Each finger of a prosthetic hand is closed by a chain that turns over a wheel in the finger's base. The same wheel passes the load to a lock on its shaft.

Mating parts, from the shaft's axis:
- chain ANSI 15: pitch 4.7625 mm, bushes 2.48 mm thick, 2.38 mm between inner plates, plates 4.3 mm high;
- shaft 4.00 mm, hardened and ground, cross-drilled for a 1.5 × 12 mm spring pin at the middle of the wheel;
- cheeks 6.6 mm apart;
- a fixed 2 mm pin, 12.7 mm from the axis, that keeps the slack chain on.

The chain pulls 60 N and travels 25 mm to and fro, 500 times a day. On some fingers it leaves up to 15° askew. Sweat may get in. Eight a year. The motion should be as even as the room allows.

More teeth run more evenly, but the keeper pin leaves 11.7 mm from the axis. Twelve teeth give a pitch radius of 9.2 mm, and the chain's plates reach 11.35 mm. Thirteen would reach 12.1 mm and strike the pin.

Chain bushes and an askew run wear the teeth, so the wheel is milled from 420 stainless and hardened; the bore is ground afterwards. For eight a year, milling needs no special cutter or die. The teeth are 2.1 mm wide, 0.28 mm less than the chain's inside, and chamfered 0.7 mm on both sides to let the chain leave at an angle.

The hub is 8.5 mm across and 6.4 mm long, which leaves 0.1 mm to each cheek. The spring pin goes across the middle, drilled in through a tooth gap. At 60 × 9.2 = 552 N mm it carries 138 N at each side of the shaft. Four 2.5 mm holes lighten the disc.

The part in CadQuery (millimetres):

```python
"""Sprocket. Twelve teeth for chain 03C, chamfered at both sides; the gap on X is drilled for the spring pin."""

import math
import cadquery as cq

SLIP = 0.02
END_PLAY = 0.1
SPRING_PIN_D = 1.5
PITCH = 4.7625
BUSH_D = 2.48
CHANNEL = 6.6
SHAFT_D = 4
TEETH, TOOTH_T, TOOTH_TIP_R, TOOTH_CHAMFER, HUB_D = 12, 2.1, 10.2, 0.7, 8.5
SPROCKET_HOLES, SPROCKET_HOLE_D, SPROCKET_HOLE_R = 4, 2.5, 6.2  # they lighten it, under every third tooth
SPROCKET_R = PITCH / 2 / math.sin(math.pi / TEETH)


def polar(radius, angle, centre=(0, 0)):
    return centre[0] + radius * math.cos(math.radians(angle)), centre[1] + radius * math.sin(math.radians(angle))


def tangent(a, b):
    """The straight from circle a to circle b, each (x, y, radius). A positive radius is passed anticlockwise."""
    heading = math.degrees(math.atan2(b[1] - a[1], b[0] - a[0]) - math.asin((b[2] - a[2]) / math.dist(a[:2], b[:2])))
    return polar(a[2], heading - 90, a), polar(b[2], heading - 90, b), heading


def turned(before, after, radius):
    """The angle through which a path turns on a circle, with its sign."""
    return (after - before + 1) % 360 - 1 if radius > 0 else -((before - after + 1) % 360 - 1)


def hull(*circles, plane="XY"):
    """The outline of a band laid anticlockwise round circles (x, y, radius); a negative radius is a hollow."""
    runs = [tangent(a, b) for a, b in zip(circles, circles[1:] + circles[:1])]
    outline = cq.Workplane(plane).moveTo(*runs[-1][1])
    for circle, before, after in zip(circles, runs[-1:] + runs, runs):
        turn = turned(before[2], after[2], circle[2])
        outline = outline.threePointArc(polar(circle[2], before[2] - 90 + turn / 2, circle), after[0]).lineTo(*after[1])
    return outline.close()


seat, half, circles = BUSH_D / 2 + 0.07, 180 / TEETH, []
for k in range(TEETH):
    circles += [(*polar(SPROCKET_R, 2 * half * k), -seat), *[(*polar(TOOTH_TIP_R - 0.35, (2 * k + 1) * half + turn), 0.3) for turn in (-1, 1)]]

blank = cq.Workplane("XY").cylinder(TOOTH_T, TOOTH_TIP_R).edges("%CIRCLE").chamfer(TOOTH_CHAMFER)
sprocket = (
    hull(*circles)
    .extrude(TOOTH_T)
    .translate((0, 0, -TOOTH_T / 2))
    .intersect(blank)
    .union(cq.Workplane("XY").cylinder(CHANNEL - 2 * END_PLAY, HUB_D / 2))
    .faces(">Z")
    .workplane(origin=(0, 0, 0))
    .hole(SHAFT_D + SLIP)
    .polarArray(SPROCKET_HOLE_R, 180 / SPROCKET_HOLES, 360, SPROCKET_HOLES)
    .hole(SPROCKET_HOLE_D)
    .cut(cq.Workplane("YZ").cylinder(2 * TOOTH_TIP_R, SPRING_PIN_D / 2))
)

result = sprocket
```
